Two openings in a laboratory robot's chassis need a permanent blank, and one piece should serve both. The first is 72 x 19 mm, in a 1.5 mm painted steel front sheet, and is covered from behind; the second is 48 x 14 mm, in an 8 mm painted aluminium wall, and is covered on the outer side, where a counterweight slides past 11 mm from the wall. Each blank must hide what lies behind it, resist a finger pushing at 30 N through the opening, and stand wiping with 70% ethanol; with two in each machine, 300 are needed a year.

A flat plate, bonded on, needs no holes in either wall. It is laser-cut from black cast acrylic 2 mm thick, so it is opaque without paint, and it leaves 9 mm to the passing counterweight. Ethanol can craze acrylic under stress; lying flat on its bond the plate carries little, but wiping must be tested.

The larger opening sets the outline: 88 x 35 mm gives a border of 8 mm all round. A finger pushes the plate away from its bond, so that border carries the load: 30 N over 88 x 35 - 72 x 19 = 1712 mm² is 0.02 MPa. On the smaller opening the border is at least 10 mm. The corners are rounded to 3 mm. The plate can be turned over or end for end without harm.

The model, in CadQuery:

```python
"""Apron window."""

import cadquery as cq

SLOT_W = 72
SLOT_H = 19

result = (
    cq.Workplane("XY")
    .rect(SLOT_W + 2 * 8, SLOT_H + 2 * 8)
    .extrude(2)
    .edges("|Z")
    .fillet(3)
)
```
